A robot vacuum's water tank forms its rear rim and pulls out backward. From the robot's axis and the floor, it has the room between a chassis wall at radius 151.5 and radius 178, 48° to each side of the rear, above a chassis floor 21 high. That floor ends at radius 170.3; outside it the room goes down to 19. The deck ends at radius 157, its underside 71 and its top 73 high. A separate floor plate closes the tank from below.

On the centreline, 29 high, a probe enters a bought valve that needs a 7 mm hole. A latch 44 mm wide, between radii 157.6 and 171.8, has its feet 47 high and moves down 2.5 mm on a spring 22 mm long with a 4.8 mm bore. Its tongue, 28 mm wide and 64.3 to 67.3 high, reaches inward through the tank's inner wall. A keeper welded into the tank's top holds the tongue down: it lies between radii 152.7 and 156.8, 11° to each side of the rear, with its underside 67.3 high. The filler plug needs a 14 mm hole and a 3 mm one, 15.5 mm apart; its head is 3 mm thick. Hold at least 150 ml and admit air as water leaves; a bought watertight vent membrane, 4 mm across, is stuck over the air hole. We make 30,000 yearly.

I mould the shell in ABS, open below, with 1.8 mm walls. The inner wall at radius 152 leaves 0.5 mm to the chassis. The top steps down to 68.3 mm to pass under the deck, and rises flush with it outside. About 5,000 mm² of plan by 45 mm of height gives 225 ml; latch pocket and filler recess take some 28, which leaves about 200.

The latch's pocket has its floor at 44 mm, 3 mm below the latch's feet. Two upright guides keep the latch from cocking, and a 4.4 mm peg centres the spring.

The plug sits in a flat recess of the inner wall, so its 3 mm head stays about 0.5 mm clear of the chassis. The recess faces across the mould's draw, so its two holes are drilled in a jig; a slide forms the valve's hole. A 1 mm hole in the step lets air in.

CAD program (build123d, mm):

```python
"""Tank shell."""

import math
from build123d import *

SIDES = (1, -1)  # right, left
WALL = 2
DRAFT = 1
RIB_DRAFT = 0.6
ROOT_R, THIN_ROOT_R, RIB_ROOT_R = 1, 0.8, 0.5  # inside corners of walls, of thin walls, and of ribs and bosses
BODY_R = 175
DECK_R = 157
DECK_TOP = 73
RIM_R = DECK_R + 0.3
TANK_HALF = 48  # degrees to each side of the rear
PLATE_LOW = 19
WELL_FLOOR = PLATE_LOW + WALL  # the chassis floor under the tank
TANK_INNER_R = 152
TANK_LOW = WELL_FLOOR + 0.3
TANK_BAND, TANK_STEP = 22.5, 68.3
LATCH_W = 44
LATCH_R = 171.8
LATCH_FLOOR = 44
LATCH_SPRING_Y, LATCH_PEG, LATCH_GUIDE_TOP = -163, 10, 66
VALVE_Z = 29
VENT_R, VENT_ANGLE = RIM_R - 2.15, -70
FILL_ANGLE, FILL_Z, FILL_SEAT, FILL_HALF = -57, 55, 155.3, 23  # a flat recess in the inner wall
FILL_HOLES = [(-2, 14), (-17.5, 3)]  # place along the recess and diameter: filler, anchor of the tether


def polar(radius, angle, about=(0, 0)):
    return about[0] + radius * math.cos(math.radians(angle)), about[1] + radius * math.sin(math.radians(angle))


def both(points):
    return [(side * x, y) for side in SIDES for x, y in points]


def rect(x0, x1, y0, y1, radius=0, grow=0):
    (x0, x1), (y0, y1) = sorted((x0, x1)), sorted((y0, y1))
    with BuildSketch() as sketch:
        with Locations(((x0 + x1) / 2, (y0 + y1) / 2)):
            Rectangle(x1 - x0 + 2 * grow, y1 - y0 + 2 * grow)
        if radius:
            fillet(sketch.vertices(), radius + grow)
    return sketch.sketch


def rects(width, depth, *centres, radius=0):
    return Sketch() + [rect(x - width / 2, x + width / 2, y - depth / 2, y + depth / 2, radius) for x, y in centres]


def discs(diameter, *centres):
    with BuildSketch() as sketch:
        with Locations(*(centres or [(0, 0)])):
            Circle(diameter / 2)
    return sketch.sketch


def outline(*corners):
    """A polygon; a third number rounds that corner."""
    points = [corner[:2] for corner in corners]
    if sum(a[0] * b[1] - a[1] * b[0] for a, b in zip(points, points[1:] + points[:1])) < 0:
        points.reverse()
    with BuildSketch() as sketch:
        Polygon(*points, align=None)
        for x, y, radius in (corner for corner in corners if len(corner) > 2):
            fillet(sketch.vertices().sort_by_distance((x, y, 0))[0], radius)
    return sketch.sketch


def sector(inner, outer, start, end, about=(0, 0)):
    middle = (start + end) / 2
    with BuildSketch() as sketch:
        with BuildLine():
            for radius in (inner, outer):
                ThreePointArc(*(polar(radius, angle, about) for angle in (start, middle, end)))
            for angle in (start, end):
                Line(polar(inner, angle, about), polar(outer, angle, about))
        make_face()
    return sketch.sketch if sketch.faces()[0].normal_at().Z > 0 else Sketch([-sketch.faces()[0]])


def prism(sketch, start, end, lean=0, on=Plane.XY):
    """A sketch drawn from one level to another; it narrows by the draft angle as it goes."""
    way = on.z_dir * math.copysign(1, end - start)
    solids = []
    for face in sketch.faces():
        solid = Solid.extrude(on.offset(start) * face, way * abs(end - start))
        if lean:
            walls = [f for f in solid.faces() if abs(f.normal_at().dot(way)) < 0.5]
            solid = solid.draft(walls, Plane(on.offset(start).origin, z_dir=way), lean)
        solids.append(solid)
    return Part(solids)


def turned(corners, start=0, end=360, about=(0, 0)):
    """A section of (radius, height) corners swept round an upright axis."""
    section = Rot(0, 0, start) * (Plane.XZ * outline(*corners).faces()[0])
    return Pos(*about) * Solid.revolve(section, end - start, Axis.Z)


def join(shape):
    add(shape.solids())


def cut(shape):
    add(shape.solids(), mode=Mode.SUBTRACT)


def pad(sketch, start, end, lean=0, on=Plane.XY):
    join(prism(sketch, start, end, lean, on))


def pocket(sketch, start, end, lean=0, on=Plane.XY):
    cut(prism(sketch, start, end, lean, on))


def inside_corners(shape, level=None):
    """The edges in which faces meet in a sharp inside corner: all, or those at one height."""
    first, corners = {}, ShapeList()
    for face in shape.faces():
        for edge in face.edges():
            if edge.length < 1e-3 or level is not None and any(abs((edge @ t).Z - level) > 1e-4 for t in (0, 0.5, 1)):
                continue
            normal = face.normal_at(edge @ 0.5)
            if edge in first and first[edge].dot(normal) > 0.25:
                corners.append(edge)
            first[edge] = normal.cross(edge % 0.5)
    return corners


def round_new_corners(part, radius):
    """Rounds the inside corners that the last feature has made."""
    fillet(inside_corners(part) & part.edges(Select.LAST), radius)


def facing(angle, height=0):
    """An upright plane through the body's axis that looks outward at that angle."""
    return Plane((0, 0, height), x_dir=(*polar(1, angle + 90), 0), z_dir=(*polar(1, angle), 0))


TANK_ENDS = (-90 - TANK_HALF, -90 + TANK_HALF)


def rim_section(inset, inner, foot=PLATE_LOW):
    """Section of the tank's chamfered rim."""
    return [(inner, foot), (BODY_R - inset, foot), (BODY_R - 0.8 - inset, 65.4 - 0.4 * inset, 7 - inset), (168 - 0.45 * inset, 72.3 - inset, 4 - inset),
            (RIM_R, DECK_TOP - inset), (inner, DECK_TOP - inset)]


def tank_skin():
    section = rim_section(0, RIM_R)[1:5] + [(RIM_R - 0.1, TANK_STEP), (TANK_INNER_R + 0.8, TANK_STEP), (TANK_INNER_R, PLATE_LOW)]
    return turned(section, TANK_ENDS[0] - 3, TANK_ENDS[1] + 3)


def tank_ends(inset):
    half = TANK_HALF - 0.05 - math.degrees(inset / 163)
    return prism(sector(140, 190, -90 - half, -90 + half), PLATE_LOW, DECK_TOP + 1, RIB_DRAFT)


def tank_floor_plan():
    half = TANK_HALF - 0.45
    return sector(TANK_INNER_R + 1.1, BODY_R - 1.2, -90 - half, -90 + half)


def valve_hole():
    return prism(discs(7, (0, VALVE_Z)), 120, TANK_INNER_R + 3, on=Plane.XZ)


def latch_pocket(grow=0):
    return rect(-LATCH_W / 2, LATCH_W / 2, -172, -140, 4, grow)


def latch_guides(play):
    return rects(3 + 2 * play, 1.8 + 2 * play, *both([(LATCH_W / 2, LATCH_SPRING_Y)]))


def fill_recess(grow):
    return prism(Rot(0, 0, FILL_ANGLE) * rect(140, FILL_SEAT, -FILL_HALF, FILL_HALF, 0, grow), TANK_STEP, FILL_Z - 12 - grow, DRAFT)


def fill_seat():
    """The drafted floor of the recess; its normal points into the tank."""
    return facing(FILL_ANGLE, FILL_Z).offset(FILL_SEAT - (TANK_STEP - FILL_Z) * math.tan(math.radians(DRAFT)))


def tank_moulding():
    wall = 1.8
    with BuildPart() as shell:
        join(tank_skin() & tank_ends(0))
        join(turned([(BODY_R - 1, PLATE_LOW), (BODY_R + 0.3, PLATE_LOW), (BODY_R + 0.25, TANK_BAND), (BODY_R - 1, TANK_BAND)], TANK_ENDS[0] - 3, TANK_ENDS[1] + 3) & tank_ends(0))
        section = rim_section(wall, RIM_R, 10)[1:4] + [(RIM_R + wall, DECK_TOP - wall, ROOT_R), (RIM_R + wall - 0.1, TANK_STEP - wall, ROOT_R),
                                                       (TANK_INNER_R + 0.8 + wall, TANK_STEP - wall, ROOT_R), (TANK_INNER_R + wall - 0.1, 10)]
        room = turned(section, TANK_ENDS[0] - 3, TANK_ENDS[1] + 3) & tank_ends(wall)
        cut(room - prism(rect(-LATCH_W / 2 - 2.3, LATCH_W / 2 + 2.3, -180, -140), DECK_TOP + 1, LATCH_FLOOR - wall, DRAFT))
        round_new_corners(shell, THIN_ROOT_R)
        join(fill_recess(wall) & room)
        cut(fill_recess(0))
        round_new_corners(shell, THIN_ROOT_R)
        pocket(discs(2 * (BODY_R - 0.9)), PLATE_LOW, TANK_LOW, 2)
        pocket(tank_floor_plan(), TANK_LOW, TANK_LOW + WALL)
        # pocket of the latch, with a peg for its spring, and the seat of the keeper
        pocket(latch_pocket(0.4) & sector(130, LATCH_R + 0.4, -105, -75), DECK_TOP + 1, LATCH_FLOOR, RIB_DRAFT)
        fillet(inside_corners(shell, LATCH_FLOOR), RIB_ROOT_R)
        pad(latch_guides(0), LATCH_FLOOR, LATCH_GUIDE_TOP, RIB_DRAFT)
        pad(discs(4.4, (0, LATCH_SPRING_Y)), LATCH_FLOOR, LATCH_FLOOR + LATCH_PEG, DRAFT)
        pocket(keeper_plan(), TANK_STEP - 1, TANK_STEP + 0.1)
        cut(valve_hole())
        pocket(discs(1, polar(VENT_R, VENT_ANGLE)), TANK_STEP, TANK_STEP - 2.5)  # air comes in as the pump draws
    return shell.part


def keeper_plan():
    return sector(TANK_INNER_R + 0.7, DECK_R - 0.2, -101, -79)


with BuildPart() as shell:
    add(tank_moulding())
    pocket(Sketch() + [discs(d, (u, 0)) for u, d in FILL_HOLES], -1, 2.3, on=fill_seat())

result = shell.part
```
